A breathing machine moves up to 900 mL of air with a piston. This part is the cylinder that the piston runs in. Lengths are from the shoulder of each end cap.

- Piston: 80 mm nominal, 30 mm long, travelling 206 mm between its buffers, with 8 mm more to each cap's spigot. Its two rubber cups measure 80.7 mm over their free lips, and it goes in from one end.
- Both caps: spigots 80.94 mm in diameter and 8 mm long. The front one has a 2 mm O-ring in a groove from 2.5 to 5.2 mm, with a 78 mm root.
- Four 5 mm tie rods, at ±38 mm from the axis both ways, pull the caps together over this part.
- Up to about 20 kPa of pressure or suction; piston speed up to 583 mm/s, in cycles all day, on a film of grease.
- 60 a year.

The length adds up from the brief: 206 of travel, 30 of piston, 2 x 8 of clearance and 2 x 8 of spigots make 268 mm.

Drawn 6063 tube, 90 mm outside, is faced, bored and honed to 80 mm, then anodised so that the cups run on a hard surface. Honing to Ra 0.4 µm takes off the ridges that boring leaves, which would wear the cups. Pressure hardly loads the 5 mm wall; it keeps the tube round in the chuck, and clears the tie rods by 6 mm.

Each end has a register of 81 mm, 8.5 mm deep. It centres the spigot with 0.06 mm of play, and squeezes the O-ring from 2 to 1.5 mm. It is also wider than the cups' 80.7 mm, so their lips pass it untouched.

Tapers 1.8 mm long lead the seals in: from 82 to 81 mm at the mouth for the O-ring, and from 81 to 80 mm behind the register for the cups. Both ends are alike, so it cannot be fitted the wrong way round.

The model, in FreeCAD:

```python
"""Large barrel."""

import FreeCAD as App
import Part
from FreeCAD import Vector

LEAD_IN = 0.5  # the register runs this much past the end of the spigot
STROKE, OVERRUN, END_CLEARANCE = 200, 3, 8  # between the switches; on to the buffers; on to the caps
LARGE = {"bore": 80, "outside": 90}  # 5.03 mL a mm
SPIGOT_L = 8
REGISTER, BARREL_LEAD = 1, 1.8  # each end of a barrel is bored this much wider for its cap; length of the lead-ins for the seals
PISTON_L = 30
BARREL_L = STROKE + 2 * (OVERRUN + END_CLEARANCE + SPIGOT_L) + PISTON_L


def turned(profile):
    """A body of revolution about z; the profile is a closed line of (diameter, z)."""
    points = [Vector(d / 2, 0, z) for d, z in profile]
    face = Part.Face(Part.makePolygon(points + points[:1]))
    return face.revolve(Vector(0, 0, 0), Vector(0, 0, 1), 360)


def barrel_mouth(lung):
    """Lead-in, register and second lead-in, from the front end inward."""
    d, depth = lung["bore"] + REGISTER, SPIGOT_L + LEAD_IN
    return [(d + REGISTER, 0), (d, BARREL_LEAD), (d, depth), (lung["bore"], depth + BARREL_LEAD)]


lung = LARGE

mouth = barrel_mouth(lung)
tube = turned([(lung["outside"], 0), (lung["outside"], BARREL_L), *[(d, BARREL_L - z) for d, z in mouth], *mouth[::-1]])

result = tube
Part.show(result)
```
